A 14 kg battery, 190 mm long, 260 wide and 150 high, lies on the floor of a warehouse robot and must not shift when the robot brakes at 1.5 m/s². Design the holder that goes at each of its two ends, 400 a year. Each bears on the battery through two foam pads, 100 x 18 mm and 5 mm thick, squeezed to 3.5 mm. The floor has two M5 threads, 47.5 mm beyond the battery's end and 40 mm either side of the middle. One end has a bow handle, 110 mm wide, 42 to 58 mm up and standing out 36 mm, and plugs that begin 80 mm from the middle. Fitters draw the battery out by that handle once the holder there is off.

Braking asks for only 14 x 1.5 = 21 N, so what matters is quick removal. I bend a Z from 3 mm 5052: a foot on the floor, a wall that presses the pads, and a lip over the battery.

The lip reaches 24 mm inward from the wall but stays 0.5 mm above the battery. It stops the battery from jumping without gripping it, so the battery slides out from under the far lip once the near holder is gone.

The wall is 150 mm wide, which keeps it 5 mm clear of the nearest plug. An opening of 118 x 88 mm lets the handle through, and its rounded corners are kind to hands. The foot has 6.6 mm holes for the M5 screws. Their play of 0.8 mm each way is less than the pads' squeeze of 1.5 mm, so the fitter pushes the holder against the battery until the holes stand over the threads, and only then starts the screws. Tumbling takes off the sharp edges.

The model, in build123d:

```python
"""Battery clamp. Its pads press the battery's end and its lip stays clear, so that the battery is free once the clamp at its handle is off.

x points away from the battery, from the wall's inner face, 3.5 mm beyond the battery's end; z = 0 is the floor.
"""

from build123d import *

SEAM = 0.5
BATTERY_H = 150
HANDLE_W = 110
CLAMP_T, CLAMP_W, CLAMP_SCREW = 3, 150, (44, 40)
CLEAR = {3: 3.4, 4: 4.5, 5: 5.5, 6: 6.6, 8: 9, 10: 11}
UP = (0, 0, 1)
BOTH = (1, -1)


def outline(*corners):
    """A closed outline through (u, v), or (u, v, radius) for a rounded corner."""
    with BuildSketch() as sketch:
        Polygon(*[c[:2] for c in corners], align=None)
        for u, v, radius in (c for c in corners if len(c) > 2):
            fillet(sketch.vertices().sort_by_distance((u, v, 0))[0], radius)
    return sketch.sketch


def window(u0, u1, v0, v1, radius):
    return outline((u0, v0, radius), (u1, v0, radius), (u1, v1, radius), (u0, v1, radius))


def folded(t, radius, *line):
    """The section of a sheet that lies to the left of a line, with bends of that inner radius."""
    ways = [(Vector(b) - Vector(a)).normalized() for a, b in zip(line, line[1:])]
    near, far = [], []
    for k, point in enumerate(line):
        legs = ways[max(k - 1, 0):k + 1]
        across = Vector(point) + (legs[0] + legs[-1]).rotate(Axis.Z, 90) * t / (1 + legs[0].dot(legs[-1]))
        radii = [(), ()] if len(legs) == 1 else [(radius + t,), (radius,)][::1 if legs[0].cross(legs[1]).Z > 0 else -1]
        near.append((*point, *radii[0]))
        far.append((across.X, across.Y, *radii[1]))
    return outline(*near, *reversed(far))


def at(point, way):
    """A place whose z points that way."""
    return Plane(point, z_dir=way).location


def holes(points, way, d, depth):
    """Holes from points on a face that looks that way."""
    with Locations(*[at(p, way) for p in points]):
        Hole(d / 2, depth)


lip = BATTERY_H + SEAM
with BuildPart() as clamp:
    extrude(Plane.XZ * folded(CLAMP_T, CLAMP_T, (-24, lip), (0, lip), (0, 0), (CLAMP_SCREW[0] + 9, 0)), CLAMP_W / 2, both=True)
    extrude(Plane.YZ * window(-HANDLE_W / 2 - 4, HANDLE_W / 2 + 4, 32, BATTERY_H - 30, 8), CLAMP_T, mode=Mode.SUBTRACT)
    holes([(CLAMP_SCREW[0], s * CLAMP_SCREW[1], CLAMP_T) for s in BOTH], UP, CLEAR[6], CLAMP_T)

result = clamp.part
```
